The front of our robot's pruning shears has an open linkage on top, where twigs and fingers can get in. Cover it.

Datum: the axis of the shears' round body and the body's front face. The body is 46 mm across and runs back from that face. It offers two M3 threads, 8 mm behind the face and 35° either side of the top.

Ahead of the face, two links move to and fro close to the axis. Their ends reach 47 mm forward, and their pin heads stand 6.5 mm above the axis. Between them lies the blade, 4.8 mm thick and centred on the axis, which swings out sideways and must stay free. Its pivot has an 18 mm washer centred 34.4 mm to one side, with its top 5.4 mm above the axis. Under the blade lies the fixed jaw, its upper face 2.4 mm below the axis. The blade's tail swings over it, up to 11.6 mm past the axis on the side away from the pivot, and 49 mm forward.

No working load, only knocks from canes, in rain and sap. It must come off to clean the linkage. Two a year.

The cover is a shell that continues the round of the body and is closed at the front. Two a year will not pay for a mould, and bent sheet would need a welded nose, so it is printed in PA12 powder, which takes knocks and does not rust.

Its inner radius of 23 mm sits on the 46 mm body and overlaps it by 16 mm, enough for the two M3 screws. The wall is 2.5 mm. The nose's inner face lies 48.5 mm ahead of the body, 1.5 mm beyond the farthest reach of the links.

The lower edge is cut off flat, 4.5 mm above the axis in front and on the pivot's side. The blade's upper face is at 2.4 mm, so it swings out beneath the edge with 2.1 mm to spare. Beside the blade about 7 mm stay open above the fixed jaw, which keeps out neither a thin twig nor a fingertip: through a slot of 6 to 8 mm a finger reaches up to 20 mm (ISO 13857), and on the side away from the pivot the blade's tail would pass 13.5 mm inside such an edge. There the side wall therefore comes down by another 4.5 mm, to the axis, which leaves 2.4 mm open. The lowered part begins 15 mm out from the axis, so the tail clears it by 3.4 mm. In front and on the pivot's side the blade needs the gap, so the shears must be unplugged before a hand comes near. The bevelled front corner lets canes slide off. Two screws free the whole cover for cleaning.

The model, in CadQuery:

```python
"""Shear guard. z runs forward along the body's axis, with the body's front face at z = 99; x is up."""

import cadquery as cq

CLEAR = {2.5: 2.9, 3: 3.4, 4: 4.5, 5: 5.5, 6: 6.6, 8: 9, 10: 11}  # clearance holes
SHEAR_BODY_D = 46
GUARD_WALL = 2.5
GUARD_Z = (83, 150)
GUARD_EDGE = 4.5
GUARD_SIDE = 15  # from here outward the wall comes down to the axis; the blade's pivot lies on the other side, toward -y
SIDES = (1, -1)

r, (rear, front) = SHEAR_BODY_D / 2, GUARD_Z
guard = (
    cq.Workplane("YZ")
    .polyline([
        (r, rear),
        (r + GUARD_WALL - 1, rear),
        (r + GUARD_WALL, rear + 1),
        (r + GUARD_WALL, front - 6),
        (r + GUARD_WALL - 6, front),
        (0, front),
        (0, front - GUARD_WALL),
        (r - 4.5, front - GUARD_WALL),
        (r, front - GUARD_WALL - 4.5),
    ])
    .close()
    .revolve(180, (0, 0), (0, -1))  # the upper half, x > 0
)

# the blade's way
guard = guard.cut(
    cq.Workplane("XY", origin=(0, GUARD_SIDE - 2 * SHEAR_BODY_D, front))
    .box(2 * GUARD_EDGE, 2 * SHEAR_BODY_D, 2 * front, centered=(True, False, True))
)

screw_hole = (
    cq.Workplane("YZ", origin=(r + GUARD_WALL, 0, rear + 8))
    .circle(CLEAR[3] / 2)
    .extrude(-5)
)
for s in SIDES:
    guard = guard.cut(screw_hole.rotate((0, 0, 0), (0, 0, 1), 35 * s))

result = guard
```
